This piece holds a 0.6 kg camera, lens down, on four rubber mounts in a survey drone. Take the plane of the camera's base as y = 0, forward positive, with x from the centre line. The lens is 62 mm across with its axis at y = 40, and the 1/4-20 socket in the base is 24 mm above the camera's front face. The mounts have M3 threads at x = ±69, y = 10 and 82. Side walls stand at x = ±76. A bulkhead lies between y = -4 and -1, with an opening 132 mm wide. Launch pushes the camera rearward with 68 N, and landing presses it down with 265 N. A hundred are needed every year.

The camera has one thread, in its base, and that base stands upright here. The cradle therefore needs a floor under the camera's front and a wall behind its base. Printing in PA12 makes both in one piece, without a tool.

The floor is 3 mm thick and 147 mm wide, which leaves 2.5 mm to each side wall. A 66 mm hole clears the lens by 2 mm all round. Two long windows beside it save weight. At the rear the floor narrows to 90 mm, so it passes through the bulkhead's opening.

The wall is 4 mm thick and 39 mm above the floor's underside, with a 6.6 mm hole for the camera screw. At launch the camera leans on it: 68 N × 24 mm over 231 mm³ at the root is 7 MPa. Two 3 mm gussets behind it keep it from flexing.

CAD program (CadQuery, mm):

```python
"""Camera cradle. The plane of the camera's base, y = 0 in the brief, lies at y = 132 here; z = 0 is the floor's underside."""

import math

import cadquery as cq

CAMERA, CAMERA_Y, LENS = (127, 94, 48), 132, (62, 36)
LENS_Y = CAMERA_Y + 40
CRADLE = 3
CRADLE_SCREWS = [(sx * 69, y) for y in (142, 214) for sx in (-1, 1)]

# Floor
floor_y = sum(y for _, y in CRADLE_SCREWS) / 4
cradle = cq.Workplane("XY", origin=(0, floor_y, 0)).rect(147, 86).extrude(CRADLE).edges("|Z").fillet(5)
front = cq.Workplane("XY", origin=(0, CAMERA_Y, 0)).rect(90, 24).extrude(CRADLE).edges("|Z").fillet(4)
lens = cq.Workplane("XY", origin=(0, LENS_Y, 0)).circle(LENS[0] / 2 + 2).extrude(CRADLE)
windows = (
    cq.Workplane("XY", origin=(0, LENS_Y + 6, 0))
    .rarray(96, 1, 2, 1)
    .rect(16, 52)
    .extrude(CRADLE)
    .edges("|Z")
    .fillet(6)
)
screws = cq.Workplane("XY").pushPoints(CRADLE_SCREWS).circle(3.4 / 2).extrude(CRADLE)
cradle = cradle.union(front).cut(lens).cut(windows).cut(screws)

# Upright against the camera's base
height = CRADLE + 36
top = 90 / 2 - height / math.tan(math.radians(60))
upright = (
    cq.Workplane("XZ", origin=(0, CAMERA_Y, 0))
    .polyline([(-90 / 2, 0), (90 / 2, 0), (top, height), (-top, height)])
    .close()
    .moveTo(0, CRADLE + CAMERA[2] / 2)
    .circle(6.6 / 2)  # for the 1/4-20 camera screw
    .extrude(4)
)
cradle = cradle.union(upright)

# Gussets
for sx in (-1, 1):
    gusset = (
        cq.Workplane("YZ", origin=(sx * 20, 0, 0))
        .polyline([(CAMERA_Y - 12, CRADLE), (CAMERA_Y - 4, CRADLE), (CAMERA_Y - 4, 30)])
        .close()
        .extrude(1.5, both=True)
    )
    cradle = cradle.union(gusset)

result = cradle
```
